An encoder's glass disc needs a wall round it, a light over it and a circuit board above. One part should do all three. Datum: the metal deck below (z = 0) and the shaft's axis; 0° is the light.
- Deck: M2 threads at 19.5 mm radius and 90, 210 and 308°; 1.5 mm locating holes, 1.7 deep, at 22.2 mm radius and 90 and 210°. Screw washers outside reach in to 24.7 mm radius.
- Disc: 33.2 mm across, z = 3.3 to 4.3, turning at 5,000 rpm.
- Board: 44.4 mm across, 1.6 thick, underside at z = 6. A cut-out 8.8 wide runs outwards from x = 10.1.
- Emitter: can 4.7 mm, 3.6 high, plus a 1.2 lens, flange 5.4. It shines down at 14.5 mm radius, clear of the disc.
- Sensor: under the disc at 14.5 mm radius and 0°, on a detector board that spans −39 to 71° and reaches out to 22 mm radius, z = 1.3 to 2.1. Its screw heads and a pin header, which rises to z = 6, stand between the disc's rim and that radius.
- Near 100 °C, flame-retardant. 20,000 a year.

Wall, bosses and lamp holder in one piece mean a moulding. Glass-filled PBT keeps its shape near 100 °C. The plain grade burns, so I take a flame-retardant one, UL 94 V-0. Black keeps stray light off the sensor.

The wall is 45 mm inside and 47.6 mm outside, and rises past the board's edge to z = 7.6. Three bosses end at z = 6 as the board's seat. Their 2.4 mm holes let one set of M2 screws clamp board and ring to the deck. They come within 0.5 mm of the disc's rim, the closest I let them. Two 1.4 mm pegs place the ring, so that the lamp stands over the sensor.

The holder reaches in over the disc, 8.2 mm wide to pass the board's cut-out. Its underside is at z = 4.8, 0.5 mm above the disc, and its top at 9.6, so the emitter's lens ends flush below. The bore is 4.75 mm for the 4.7 mm can. Behind it the block is hollowed to avoid a thick lump that would sink. The mould parts at the board's seat.

The part in CadQuery (millimetres):

```python
"""Dust ring."""

import math
import cadquery as cq

DRAFT = 1
CORE_DRAFT = 3
CLEAR = {2: 2.4, 3: 3.4, 4: 4.5}
HOUSING_Z = 126
HOUSING_T = 3
OPTICS_Z = HOUSING_Z + HOUSING_T
BOARD_PAD = (5, 1.3)  # width and height of the two pads that hold the detector board clear of the housing
DETECTOR_Z = OPTICS_Z + BOARD_PAD[1]
DETECTOR_BOARD = (10.8, 22, 0.8)  # inner and outer radius, thickness
SENSOR = (5, 0.9)
OPTICAL_GAP = 0.3
DISC = (33.2, 1)  # diameter, thickness
DISC_Z = DETECTOR_Z + DETECTOR_BOARD[2] + SENSOR[1] + OPTICAL_GAP
TRACK_R = 14.5
BOARD_SCREW_R = 19.5
RING_SCREW_ANGLES = (90, 210, 308)
RING_PEG = (22.2, 1.5, 1.2)  # radius, diameter of its hole, length
DUST_RING = (45, 47.6, 6)  # bore, outside, height of the board's seat
RING_BOSS_R = 2.4
EMITTER = (4.7, 3.6, 1.2, 5.4)  # TO-46: can, its height, height of the lens, flange
HOLDER_Z = DISC_Z + DISC[1] + 0.5 - OPTICS_Z
HOLDER = (10.4, 8.2, HOLDER_Z, HOLDER_Z + EMITTER[1] + EMITTER[2])  # inner end, width, underside, top
MAIN_BOARD = (8, 44.4, 1.6)  # bore, outside, thickness


def polar(r, angle):
    return r * math.cos(math.radians(angle)), r * math.sin(math.radians(angle))


def lean(height, angle=DRAFT):
    """How far a drafted wall leans over its height."""
    return height * math.tan(math.radians(angle))


RING_HOLES = [polar(BOARD_SCREW_R, a) for a in RING_SCREW_ANGLES]
RING_PEGS = [polar(RING_PEG[0], a) for a in RING_SCREW_ANGLES[:2]]

bore, outside, seat = DUST_RING
start, width, under, top = HOLDER
rim = seat + MAIN_BOARD[2]

ring = (
    cq.Workplane("XZ")
    .polyline([(bore / 2 + lean(seat), 0), (outside / 2 - lean(seat), 0), (outside / 2, seat),
               (outside / 2 - 0.05, rim), (bore / 2 + 0.05, rim), (bore / 2, seat)])
    .close()
    .revolve(360, (0, 0, 0), (0, 1, 0))
)

boss = (
    cq.Workplane("XY", origin=(0, 0, seat))
    .moveTo(BOARD_SCREW_R + 3.5, -RING_BOSS_R)
    .lineTo(BOARD_SCREW_R + 3.5, RING_BOSS_R)
    .lineTo(BOARD_SCREW_R, RING_BOSS_R)
    .threePointArc((BOARD_SCREW_R - RING_BOSS_R, 0), (BOARD_SCREW_R, -RING_BOSS_R))
    .close()
    .extrude(-seat, taper=DRAFT)
)
for angle in RING_SCREW_ANGLES:
    ring = ring.union(boss.rotate((0, 0, 0), (0, 0, 1), angle))

pegs = (
    cq.Workplane("XY")
    .pushPoints(RING_PEGS)
    .circle(RING_PEG[1] / 2 - 0.05)
    .extrude(-RING_PEG[2], taper=CORE_DRAFT)
)
ring = ring.union(pegs)

# the emitter's holder reaches over the disc
holder = cq.Sketch().rect(outside, width).vertices().fillet(1)
for height, taper in ((under - seat, 0), (top - seat, DRAFT)):
    limit = cq.Workplane("XY", origin=(0, 0, seat)).circle(outside / 2 - 0.4).extrude(height, taper=taper)
    ring = ring.union(
        cq.Workplane("XY", origin=(start + outside / 2, 0, seat))
        .placeSketch(holder)
        .extrude(height, taper=taper)
        .intersect(limit)
    )

pocket = (
    cq.Workplane("XY", origin=(TRACK_R + 5.6, 0, top))
    .placeSketch(cq.Sketch().rect(3.4, width - 3).vertices().fillet(0.6))
    .extrude(under + 1.5 - top, taper=DRAFT)
)
ring = ring.cut(pocket)

result = (
    ring.copyWorkplane(cq.Workplane("XY", origin=(0, 0, top)))
    .pushPoints([(TRACK_R, 0)])
    .hole(EMITTER[0] + 0.05)
    .copyWorkplane(cq.Workplane("XY", origin=(0, 0, top)))
    .pushPoints(RING_HOLES)
    .hole(CLEAR[2])
)
```
